In a load bank, cables in conduits run level past the side of a hot duct to the resistor trays. They need a support that also shades them from the duct. Heights are from the deck, on which the part stands.

- **Conduits:** up to six of 43 mm at 135, 285, 435, 585, 735 and 885 mm, and one of 14 mm at 945 mm. All their axes lie in one upright plane, parallel to the duct's side.
- **Duct:** its outer skin is 34.5 mm from that plane and 1,020 mm high.
- **Outer wall:** 66 mm from the plane, on the other side.
- **Deck:** air slots leave 370 mm free along the conduits, and must stay open.
- **Load:** at most three 50 mm² copper leads in a large conduit, 150 mm² x 8.9 = 1.3 kg/m plus insulation.
- **Quantity:** 160 a year, for both sides of the machine.

One folded channel does both jobs. Its web stands between duct and conduits as a screen over the duct's full height of 1,020 mm, and its two flanges carry the conduits.

The web keeps 2.5 mm off the duct's skin, so heat doesn't pass by contact. The large conduits lie 9 mm clear of the web on their other side. The flanges are 64 mm deep, which leaves 10 mm of metal outside the 44 mm holes and room before the outer wall.

The channel is 340 mm long in the conduits' direction. That gives each conduit two supports well apart, and ends at least 15 mm short of the deck's air slots at both ends.

The cables are light, so 1.5 mm S235 will do. It is laser cut with all fourteen holes, folded twice, welded to the deck and painted. Both flanges are alike, so the same rack fits either side of the machine.

The holes are 44 and 15 mm, 1 mm wider than the conduits. At the conduits' own 43 and 14 mm there would be no play, and paint narrows the holes by 0.1 mm or more, so the conduits would jam.

CAD program (FreeCAD, mm):

```python
"""Side rack. Stands on the deck beside the duct. Its web, on z = 0, keeps the duct's heat off the conduits, which lie in its flanges.

Y points up, and y = 0 is at half the rack's height, 510 mm above the deck. The levels among the constants, such as DECK_Z and LOOP_Z, are heights above the ground.
"""

import FreeCAD as App
import Part
from FreeCAD import Vector

THIN = 1.5
EAVES = 2060
DECK_Z = 1040
TRAYS = 6
TRAY_PITCH = 150
TRAY_FOOT = 1100
TRAY_LEVELS = [TRAY_FOOT + TRAY_PITCH * (k + 0.5) for k in range(TRAYS)]
DUCT_H = EAVES - DECK_Z
DUCT_Z = (DECK_Z + EAVES) / 2
LEAD_CONDUIT_D = 43
LOOP_CONDUIT_D = 14
CONDUIT_PLAY = 1  # of the conduits in their holes, before paint
LOOP_Z = 1985
RACK_SPAN = 340
RACK_D = 64
RACK_EYE = 32


def cross_pin(d, start, end):
    """A round pin or hole between two points."""
    run = end - start
    return Part.makeCylinder(d / 2, run.Length, start, run)


def round_bottomed(width, z, radius):
    """A block as long as the duct and RACK_D high, standing on z, with its two long bottom edges rounded."""
    block = Part.makeBox(width, DUCT_H, RACK_D, Vector(-width / 2, -DUCT_H / 2, z))
    edges = [
        e for e in block.Edges
        if abs(e.CenterOfMass.z - z) < 1e-4 and abs(abs(e.CenterOfMass.x) - width / 2) < 1e-4
    ]
    return block.makeFillet(radius, edges)


# The inside bend radius is THIN
outside = round_bottomed(RACK_SPAN, 0, 2 * THIN)
inside = round_bottomed(RACK_SPAN - 2 * THIN, THIN, THIN)
rack = outside.cut(inside)

for d, z in [(LEAD_CONDUIT_D, z) for z in TRAY_LEVELS] + [(LOOP_CONDUIT_D, LOOP_Z)]:
    y = z - DUCT_Z
    rack = rack.cut(cross_pin(d + CONDUIT_PLAY, Vector(-RACK_SPAN, y, RACK_EYE), Vector(RACK_SPAN, y, RACK_EYE)))

result = rack
Part.show(result)
```
